- Two of these, front and back, squeeze a transformer's lower yoke and carry core and coils, 66 kg.
- Datum: mid-length, the core's face, the top of the rubber pads.
- Core: 300 mm long; yoke from 8 to 68 high. Two M8 bolts at 5 N·m join the clamps, with no hole through the core.
- Pads: 40 × 40 mm, at ±226, 26 out, 162 N each. A rubber bush, neck 18 and flange 30 mm, centres each M8 bolt. Its nut is turned from above with a 13 mm socket.
- Coil blocks: six, standing 60 high, from 4 to 38 out. They push down when the output is shorted.
- Tie rods: M8, ±186, 26 out, pulling up at 60 high.
- Terminal-board brackets (back): M6, ±174, 26 out, at pad level.
- Earth strap (front): M6, 206 from the middle, 26 out, 60 high. It earths the core through the clamp, which bears on a bared outer sheet.
- Case walls: 508 mm apart.
- 1,000 a year.

A channel suits these loads: the web presses the yoke, the upper flange takes coil blocks and tie rods, and the lower flange stands on the pads. It is laser-cut from 4 mm S235 steel, folded and painted. The web's face to the core and the top of the upper flange round the strap holes are masked and stay bare, since paint there could cut the core off from earth.

The web is 60 mm high. Its bends leave 44 mm flat, so the bolts press the sheets with 2 × 3.1 kN / (300 × 44 mm) ≈ 0.5 MPa. They sit at ±158 mm, where an M8 shank clears the core's side by 4 mm.

Flanges of 45 mm reach past the blocks and cover each pad to within 1 mm of its outer edge and its end. A pad's 162 N acts 22 mm from the web. Over 39 mm of flange, 4 mm thick, that is 162 × 22 / (39 × 4² / 6) ≈ 34 MPa.

Over each 18 mm bush hole, the upper flange has a 20 mm hole for the socket. Bracket and strap holes are cut at both ends of every clamp, so one part serves front and back. At 490 mm long it stays 9 mm from each wall.

The model, in OpenSCAD:

```openscad
// Lower clamp.

$fn = 96;

FRAME_T = 4;
M6_HOLE = 6.6;
M8_HOLE = 9;
PAD_X = 226;
PAD_HOLE = 18;
STACK = 76;
LOWER_L = 490;
LOWER_H = 60;
CLAMP_FLANGE = 45;
CLAMP_BOLT_X = 158;
TIE_X = 186;
TIE_Y = 64;
// the way to each pad nut, and the earth strap's place beside it
SOCKET_HOLE = 20;
STRAP_X = 206;
BRACKET_X = 174;
SIDES = [-1, 1];
eps = 0.01;

// Children at x and at its mirror image.
module paired(x) {
    for (s = SIDES) translate([s * x, 0, 0]) children();
}

// Area within the channel's bends of radius r, open end at -reach.
module bend_outline(r, reach) {
    hull() {
        for (z = [2 * FRAME_T, LOWER_H - 2 * FRAME_T])
            translate([-2 * FRAME_T, z]) circle(r);
        translate([-reach, 2 * FRAME_T - r])
            square([1, LOWER_H - 4 * FRAME_T + 2 * r]);
    }
}

// Section of bent sheet.
module folded() {
    difference() {
        bend_outline(2 * FRAME_T, CLAMP_FLANGE);
        bend_outline(FRAME_T, CLAMP_FLANGE + 1);
    }
}

below = [[BRACKET_X, M6_HOLE], [PAD_X, PAD_HOLE]];
above = [[TIE_X, M8_HOLE], [STRAP_X, M6_HOLE], [PAD_X, SOCKET_HOLE]];

difference() {
    rotate([90, 0, 90])
        linear_extrude(LOWER_L, center = true) folded();

    for (level = [[0, below], [LOWER_H - FRAME_T, above]])
        for (hole = level[1])
            paired(hole[0])
                translate([0, STACK / 2 - TIE_Y, level[0] - eps])
                    cylinder(d = hole[1], h = FRAME_T + 2 * eps);

    paired(CLAMP_BOLT_X)
        translate([0, eps, LOWER_H / 2])
            rotate([90, 0, 0])
                cylinder(d = M8_HOLE, h = FRAME_T + 2 * eps);
}
```
